This is the body of a single-use, sterile cell strainer. It carries a sieve cloth in the mouth of a 50 mL tube. We need 500,000 a year.

- Cloth: woven PET disc, 25 mm across, 0.35 mm thick, 0.4 mm openings, 0.2 mm thread, melts at 255 °C. Take its mid-plane as datum, square to the tube's axis. Nothing may pass round its edge; leave at least 18 mm bare.
- Tube: 29.3 mm outside, 27 to 28 mm bore. Either end must enter, up to 22 mm deep, with air able to escape.
- Bodies plug into each other by hand, under 20 N, and seal.
- Room for 4 mL above the cloth and 3 mL below.
- At 2,000 x g the cloth passes on 78 N; body under 5 g.
- 15 mm of finger hold outside the tube.
- Gamma 25 to 40 kGy, alcohol wipes, 4 to 40 °C.

Sealing a cloth edge 500,000 times a year points to injection moulding the body round the disc. Low-density polyethylene melts well below PET, takes the gamma dose and is soft enough for a squeezed joint.

Plastic fills the openings in the outer 2.3 mm of cloth and locks it. Three notches are left by the pins that centre the disc.

Both ends must enter 27 mm, so the collar is 25.8 mm and the shoulder 26.2 mm across. A cone leads the shoulder in. The 22.5 mm spigot enters the next body's 23.1 mm socket freely, then a 4° seat squeezes its end by about 0.3 mm. The rooms hold 6.0 and 4.3 mL.

A 1.8 mm teardrop flange rests on the rim and reaches 18 mm past it as a tab. Grooves 0.35 mm deep in both faces let air out. A collar pushed fully toward the tab touches the tube's wall and would shut an upper groove that ended at its foot, leaving the air no way out. So the upper groove runs on along the collar to its rim, 2.2 mm wide and 0.35 mm deep, as the lower one does along the shoulder. The collar's wall is still 0.9 mm thick behind it. The mould parts at mid-flange.

CAD program (CadQuery, mm):

```python
"""Housing."""

import math
import cadquery as cq

COLLAR_D = 25.8
COLLAR_H = 7.5
SOCKET_D = 23.1
FLANGE_R = 16.5
FLANGE_T = 1.8
TAB_R = 8.0
TAB_X = 25.0
VENT_W = 2.2
VENT_DEPTH = 0.35
VENT_MOUTH_R = 1.0
SHOULDER_D = 26.2
SHOULDER_H = 7.0
STEP_H = 1.5  # the step under it is a cone, which leads into the tube and stops on the next collar
SPIGOT_D = 22.5  # at its end
SPIGOT_H = 10.5
STACK_GRIP = 0.3  # interference of the spigot's thin end, which holds and seals in a seat deep in the socket
SEAT_TAPER = 4.0  # degrees a side
SEAT_RUN_OUT = 1.0  # of the seat, past the seal
SHRINKAGE = 0.02
DRAFT = 0.7
EDGE_R = 0.25
LEAD_R = 0.5
ROOT_R = 0.2
MESH_DEPTH = 15.2  # from the collar's rim to the middle of the cloth
OPEN_D = 20.4  # the spigot's bore starts at this size
MESH_D = 25.0  # its margin lies in the wall
MESH_T = 0.35
PORE = 0.4
THREAD = 0.2
KEY_EDGE = 0.05  # least cloth beside an opening of the margin
LIP_LAND = 0.3  # the lip over the margin slopes to the mesh and drains
LIP_RISE = 0.5
LIP_BLEND = 1.5
PINS = 3
PIN_R = 0.9  # at the underside of the cloth
PIN_TAPER = 12.0  # degrees a side
PIN_PLAY = 0.1  # between pin and disc
RIM_Z = MESH_DEPTH
FLANGE_Z = RIM_Z - COLLAR_H - FLANGE_T / 2
STEP_Z = FLANGE_Z - FLANGE_T / 2 - SHOULDER_H
ROOT_Z = STEP_Z - STEP_H
END_Z = ROOT_Z - SPIGOT_H
LAND_Z = MESH_T / 2 + LIP_LAND
LIP_Z = LAND_Z + LIP_RISE
TIP_X = TAB_X + TAB_R
PITCH = PORE + THREAD
PORES_ACROSS = math.ceil(MESH_D / PITCH)
NEST_R = (MESH_D / 2 + PIN_PLAY) * (1 - SHRINKAGE)  # the floor of the pins' notches


def lean(height, degrees=DRAFT):
    return height * math.tan(math.radians(degrees))


STEP_R = SHOULDER_D / 2 - lean(FLANGE_Z - STEP_Z)
NECK_R = SPIGOT_D / 2 + lean(SPIGOT_H)
SIDE_ANGLE = math.asin((FLANGE_R - TAB_R) / TAB_X)
STACK_DEPTH = SPIGOT_H + STEP_H * (SOCKET_D / 2 + EDGE_R / 2 - NECK_R) / (STEP_R - NECK_R)
SEAL_DEPTH = STACK_DEPTH - LEAD_R
SEAL_R = (SPIGOT_D - STACK_GRIP) / 2
SEAT_H = (SOCKET_D / 2 - lean(SEAL_DEPTH) - SEAL_R) / (lean(1, SEAT_TAPER) - lean(1))


def seat(depth):
    """A point of the socket's seat, depth under the seal."""
    return SEAL_R - lean(depth, SEAT_TAPER), RIM_Z - SEAL_DEPTH - depth


def rings(part, z):
    """The round edges at one level, smallest first."""
    level = part.edges("%CIRCLE").filter(lambda e: abs(e.Center().z - z) < 0.01)
    return sorted(level.vals(), key=lambda e: e.radius())


def flange():
    """The teardrop plate about z = 0, with a vent groove in each face."""
    web = FLANGE_T - 2 * VENT_DEPTH
    back_x, back_y = FLANGE_R * math.sin(SIDE_ANGLE), FLANGE_R * math.cos(SIDE_ANGLE)
    tip_x, tip_y = TAB_X + TAB_R * math.sin(SIDE_ANGLE), TAB_R * math.cos(SIDE_ANGLE)
    teardrop = (
        cq.Workplane("XY")
        .moveTo(back_x, back_y)
        .threePointArc((-FLANGE_R, 0), (back_x, -back_y))
        .lineTo(tip_x, -tip_y)
        .threePointArc((TIP_X, 0), (tip_x, tip_y))
        .close()
    )
    plate = teardrop.extrude(web / 2)
    groove = cq.Workplane("XY").center(TIP_X, 0).rect(2 * TIP_X, VENT_W).extrude(VENT_DEPTH)
    skin = (
        teardrop.toPending()
        .extrude(VENT_DEPTH)
        .cut(groove)
        .edges("|Z")
        .edges(">X")
        .fillet(VENT_MOUTH_R)
        .translate((0, 0, web / 2))
    )
    return plate.union(skin).faces(">Z").edges().fillet(EDGE_R).mirror("XY", union=True)


def reach(place, corner):
    """How far from the axis an opening of the cloth has its middle (0), or its near or far corner."""
    return math.hypot(abs(place[0]) + corner, abs(place[1]) + corner)


ROW = [(i - (PORES_ACROSS - 1) / 2) * PITCH for i in range(PORES_ACROSS)]
GRID = [(x, y) for x in ROW for y in ROW]
MARGIN_PORES = [place for place in GRID if reach(place, -PORE / 2) > OPEN_D / 2 + KEY_EDGE and reach(place, PORE / 2) < NEST_R]


def shell():
    """The housing as the mould's steel shapes it."""
    # Spigot, step, shoulder and collar
    core = (
        cq.Workplane("XZ")
        .polyline([
            (0, END_Z), (SPIGOT_D / 2, END_Z), (NECK_R, ROOT_Z), (STEP_R, STEP_Z), (SHOULDER_D / 2, FLANGE_Z),
            (COLLAR_D / 2, FLANGE_Z), (COLLAR_D / 2 - lean(RIM_Z - FLANGE_Z), RIM_Z), (0, RIM_Z),
        ])
        .close()
        .revolve(360, (0, 0, 0), (0, 1, 0))
    )
    # Outlet bore, lip, seat and socket
    seat_r, seat_z = seat(SEAT_RUN_OUT)
    lip_r = seat_r - lean(seat_z - LIP_Z)
    profile = (
        cq.Sketch()
        .polygon([
            (0, END_Z), (OPEN_D / 2 + lean(-END_Z), END_Z), (OPEN_D / 2, -MESH_T / 2), (OPEN_D / 2, LAND_Z),
            (lip_r, LIP_Z), (seat_r, seat_z), seat(-SEAT_H), (SOCKET_D / 2, RIM_Z), (0, RIM_Z), (0, END_Z),
        ])
        .vertices(cq.selectors.NearestToPointSelector((lip_r, LIP_Z, 0)))
        .fillet(LIP_BLEND)
    )
    bore = cq.Workplane("XZ").placeSketch(profile).revolve(360, (0, 0, 0), (0, 1, 0))
    body = flange().translate((0, 0, FLANGE_Z)).union(core).cut(bore)
    # Lead-ins on collar, shoulder and spigot; broken edges at the mouths of the bore
    body = body.newObject([rings(body, z)[-1] for z in (RIM_Z, STEP_Z, END_Z)]).fillet(LEAD_R)
    body = body.newObject([rings(body, z)[0] for z in (RIM_Z, END_Z)]).fillet(EDGE_R)
    # Roots of spigot and collar; the shoulder's stays sharp, so that the flange seats on a close tube
    collar_root = [ring for ring in rings(body, FLANGE_Z + FLANGE_T / 2) if TAB_R < ring.radius() < SHOULDER_D / 2]
    body = body.newObject([rings(body, ROOT_Z)[-1], *collar_root]).fillet(ROOT_R)
    # The lower vent runs on down the shoulder, so that a close tube can't shut it
    vent = (
        cq.Workplane("XY", origin=(STEP_R - VENT_DEPTH + VENT_W / 2, 0, ROOT_Z))
        .rect(VENT_W, VENT_W)
        .extrude(STEP_H + SHOULDER_H + VENT_DEPTH, taper=DRAFT)
    )
    # The upper vent runs on up the collar to its rim likewise; built upside down, it widens toward the rim and draws from the mould
    upper_vent = (
        cq.Workplane("XY", origin=(COLLAR_D / 2 - lean(RIM_Z - FLANGE_Z) - VENT_DEPTH + VENT_W / 2, 0, -RIM_Z))
        .rect(VENT_W, VENT_W)
        .extrude(COLLAR_H + VENT_DEPTH, taper=DRAFT)
        .rotate((0, 0, 0), (1, 0, 0), 180)
    )
    # Notches of the centring pins, one of them in the lower vent
    foot_r = PIN_R + lean(-MESH_T / 2 - ROOT_Z, PIN_TAPER)
    pin = cq.Solid.makeCone(foot_r, 0, foot_r / lean(1, PIN_TAPER))
    notches = (
        cq.Workplane("XY", origin=(0, 0, ROOT_Z))
        .polarArray(NEST_R + PIN_R, 0, 360, PINS)
        .eachpoint(lambda loc: pin.moved(loc), useLocalCoordinates=True)
    )
    return body.cut(vent).cut(upper_vent).cut(notches)


# The melt runs round and through the margin of the cloth and keys it in the wall
cloth = cq.Workplane("XY").cylinder(MESH_T, MESH_D / 2)
keys = cq.Workplane("XY").pushPoints(MARGIN_PORES).box(PORE, PORE, MESH_T, combine=False)

result = shell().cut(cloth).union(keys)
```
